A syringe pump's pusher must follow its lead screw, yet come free at the press of a button so that it can be slid by hand. Design the nut, measured from the screw's axis.

- Screw: stainless, 1/4-20 Acme, 6.35 mm outside, 1.27 mm pitch, grooves 0.76 mm deep with 14.5 degree flanks, lightly oiled.
- It engages from the front. The button is fixed to it 15 mm behind the axis; pressing moves both 2 mm forward.
- Its guide, in a pusher of glass-filled nylon, is 14.1 mm along the screw and reaches from 7.85 mm below the axis to 12.25 above.
- A spring, 5.6 mm outside and 14 mm long when fitted, pushes it rearward with 15 N from a wall 8.5 mm in front of the axis, 7.8 mm above it.
- Thrust is about 260 N running, and an estimated 570 N in a stall.
- It should find the thread by itself over as much of each pitch as possible.

The teeth lie in front of the screw and the button behind it, so the nut is a U whose two legs pass the screw, with a gap of 7.4 mm round its 6.35. I mould it in acetal, which slides well on stainless steel. With all the teeth on one side, a core pulls straight out between the legs and nothing has to be unscrewed.

At 14 mm long it has eleven teeth, which wrap about 140 degrees of the screw. Their flanks add up to about 43 mm², so they carry 6 MPa running and 13 MPa in a stall. When the nut moves 2 mm, the ends of the teeth clear the thread by 0.55 mm.

The tips are bevelled almost to an edge, 0.08 mm wide, so they slide into the groove wherever they meet its edge, which is over about half of each pitch. Elsewhere they rest on the crests, 0.48 mm wide, and drop in before the screw has made one turn. The flanks fill the groove, and without load the spring seats them on both sides. Thrust wedges the nut forward, off the screw, with about 50 N running and 110 N in a stall, and the spring gives only 15 N. Friction in the guide must hold the rest, which takes a coefficient of 0.14 running and 0.17 in a stall. Dry acetal on nylon has 0.1 to 0.2, and oil from the screw lowers it, so the nut as drawn may climb off the thread, even running. Keep the guide dry, and try the nut on the oiled screw at 570 N before the mould is cut. If it climbs, the spring must be stronger: at 0.1 it has to give about 25 N running and 55 N in a stall, and the button takes at least as much to press. The spring sits in a hole 11.5 mm deep above the screw, which guides most of its length. A pocket at the rear locates the button, and its screw lies under the spring.

The model, in CadQuery:

```python
"""Half nut. About the screw's axis Z: the teeth lie on +X, two legs pass the screw to the button, and -Y is up"""

import cadquery as cq
from math import radians, tan

SCREW_Y = 32
DRAFT = 1
SCREW_D, LEAD, THREAD_DEPTH, FLANK, ROOT_FLAT = 6.35, 1.27, 0.76, 14.5, 0.4  # 1/4-20 Acme
PUSHER_Y = (-31.5, 45)
NUT_W, NUT_Z, NUT_FRONT, NUT_GAP, NUT_TRAVEL, TOOTH_FACE, SPRING_Z = 14, (-7.6, 12), 6, 7.4, 2, 0.9, 7.8  # from the screw's axis
CREST_PLAY = 0.1
TOOTH_TIP = 0.08
TOOTH_BEVEL = 0.12
NUT_REAR = PUSHER_Y[1] + NUT_TRAVEL - SCREW_Y
NUT_SPRING = dict(wire=0.7, outer=5.6, active_coils=12, free_length=24, fitted_length=14)
NUT_SEAT_Y = 23.5
TONGUE = (6, 4.6, 5)
TONGUE_WEB = 3


def flank(height, play=0):
    """A point of the thread's groove, so far above its root: radius and half width."""
    return SCREW_D / 2 - THREAD_DEPTH + height, (ROOT_FLAT - play) / 2 + height * tan(radians(FLANK))


def thread_turn(*side):
    """One right-hand turn, starting on +X, of a section that has these corners on each side."""
    path = cq.Workplane(obj=cq.Wire.makeHelix(LEAD, LEAD, side[0][0]))
    corners = [(r, -w) for r, w in side] + list(side[::-1])
    return cq.Workplane("XZ").polyline(corners).close().sweep(path, isFrenet=True)


r, length = SCREW_D / 2, NUT_FRONT + NUT_REAR

gap_rear = NUT_GAP / 2 + length * tan(radians(DRAFT / 2))
gap = (
    cq.Workplane("XY")
    .polyline([
        (TOOTH_FACE, -NUT_GAP / 2),
        (TOOTH_FACE, NUT_GAP / 2),
        (TOOTH_FACE - length, gap_rear),
        (TOOTH_FACE - length, -gap_rear),
    ])
    .close()
    .extrude(NUT_W, both=True)
)

# the spring seats the teeth on both flanks, and their bevelled tips find the groove
turn = thread_turn((flank(CREST_PLAY)[0], TOOTH_TIP / 2), flank(CREST_PLAY + TOOTH_BEVEL, 0.02), flank(THREAD_DEPTH + 0.2, 0.02))
turns = [turn.val().translate(cq.Vector(0, 0, i * LEAD)) for i in range(-7, 7)]
scallop = cq.Workplane(obj=cq.Workplane("XY").cylinder(NUT_W + 6, r + CREST_PLAY).val().cut(*turns))

spring_hole = (
    cq.Workplane("ZY", origin=(NUT_FRONT, -SPRING_Z, 0))
    .circle((NUT_SPRING["outer"] + 0.5) / 2)
    .extrude(NUT_SEAT_Y + NUT_SPRING["fitted_length"] - SCREW_Y + NUT_FRONT, taper=DRAFT / 2)
)

tongue_pocket = (
    cq.Workplane("YZ", origin=(-NUT_REAR, -SPRING_Z, 0))
    .placeSketch(cq.Sketch().rect(TONGUE[1] + 0.2, TONGUE[0] + 0.2).vertices().fillet(1.1))
    .extrude(TONGUE[2], taper=DRAFT / 2)
)

nut = (
    cq.Workplane("ZY", origin=(NUT_FRONT, -sum(NUT_Z) / 2, 0))
    .placeSketch(cq.Sketch().rect(NUT_W, NUT_Z[1] - NUT_Z[0]).vertices().fillet(0.8))
    .extrude(length, taper=DRAFT / 2)
    .cut(gap)
    .cut(scallop)
    .cut(spring_hole)
    .cut(tongue_pocket)
    # the button's screw lies under the spring
    .copyWorkplane(cq.Workplane("YZ", origin=(TONGUE[2] + TONGUE_WEB + 2 - NUT_REAR, -SPRING_Z, 0)))
    .cboreHole(2.5, 4.4, 2, TONGUE_WEB + 3)
)

result = nut
```
